In a wall-mounted transfer panelboard, each of the two main breakers feeds one line of the bus through a short conductor below its right-hand pole. Design that conductor. The datum is the terminal bolt's axis on the pad's face, seen from the front.

- Current: 225 A continuous, in still air up to 20 K above the room.
- Breaker end: M8 bolt on a flat pad, in a pocket 27 mm wide that ends 12 mm above the datum.
- Bus end: a horizontal cross bar, 25 mm high, with an 11 mm hole for an M10 joint. The hole is 13 mm left of the datum and 103 mm below it. The bar's back lies 5 mm in front of the pad's face.
- An insulating barrier, 2 mm thick and centred 17.5 mm to the left, runs from 10.5 to 46.5 mm below the datum. Do not touch it.
- The M10 joint is tightened to 30 N m from the front; nobody can reach behind it.
- 800 a year.

The conductor must carry 225 A from pad to cross bar and step 13 mm sideways on the way. I use 25 x 5 mm ETP copper bar, cut, bent, drilled and tinned: 225 A / 125 mm² = 1.8 A/mm². The 5 mm thickness also fills the distance between the two joint faces.

Both faces are parallel, so the bar is joggled on edge and stays flat. Two 25° bends have an inside radius of 50 mm, twice the width, which holds the stretch of the outer edge to 12.5 / 62.5 = 20%. The first bend is placed low enough for the bar's edge to pass the barrier's end with just under 2 mm to spare. The second ends above the lap, so the lap is a full 25 mm square.

The upper hole is 9 mm for the M8 bolt. The lower one is reamed to 10 mm for a pressed-in M10 stud, which needs no holding from behind. At 30 N m it clamps with about 30 / (0.2 x 0.010) = 15 kN, or 28 MPa on the 530 mm² lap.

CAD program (build123d, mm):

```python
"""Dropper B. Joggled sideways on edge."""

from math import radians, tan
from build123d import *

CLEAR = {4: 4.5, 5: 5.5, 6: 6.6, 8: 9, 10: 11}  # clearance holes by thread
MAIN_Z = 717
MAIN_TERMINALS = 144
BAR_WIDTH, BAR_THICK = 25, 5
LAP_STUD = 10
JOGGLE, JOGGLE_ANGLE, JOGGLE_Z = 13, 25, 599  # the step to the left, its angle, and the first bend's height on the board
EDGE_BEND_R = 2.5 * BAR_WIDTH  # of the middle line, with two widths inside
CROSS_B_Z = 542
LOAD_Z = MAIN_Z - MAIN_TERMINALS / 2
DROPPER_END = 11
SIDES = (-1, 1)


def folded(line, thick, grow=0, radius=None):
    """The section of a strip folded along its middle line, which has this radius; grow adds a skin to both faces."""
    spots = [Vector(p) for p in line]
    ways = [(b - a).normalized() for a, b in zip(spots, spots[1:])]
    pairs = list(zip(ways[:1] + ways, ways + ways[-1:]))
    half = thick / 2 + grow
    mitres = [Vector(0, 0, 1).cross(a + b) * (half / (1 + a.dot(b))) for a, b in pairs]
    with BuildSketch() as section:
        Polygon(*[p - m for p, m in zip(spots, mitres)], *[p + m for p, m in zip(spots, mitres)][::-1], align=None)
        for spot, mitre, (a, b) in list(zip(spots, mitres, pairs))[1:-1]:
            inward = mitre if a.cross(b).Z > 0 else -mitre
            for side in SIDES:
                fillet(section.vertices().sort_by_distance(spot + inward * side)[0], (radius or 1.5 * thick) - side * half)
    return section.sketch


def dropper_b_line(above=DROPPER_END, below=BAR_WIDTH / 2):
    """The bar's middle line seen from the front, from above its terminal bolt to below its lap's stud."""
    knee, run = JOGGLE_Z - LOAD_Z, JOGGLE / tan(radians(JOGGLE_ANGLE))
    return [(0, above), (0, knee), (-JOGGLE, knee - run), (-JOGGLE, CROSS_B_Z - LOAD_Z - below)]


with BuildPart() as bar:
    extrude(Plane.XY.offset(BAR_THICK / 2) * folded(dropper_b_line(), BAR_WIDTH, radius=EDGE_BEND_R), BAR_THICK / 2, both=True)
    Hole(CLEAR[8] / 2)
    with Locations((-JOGGLE, CROSS_B_Z - LOAD_Z)):
        Hole(LAP_STUD / 2)

result = bar.part
```
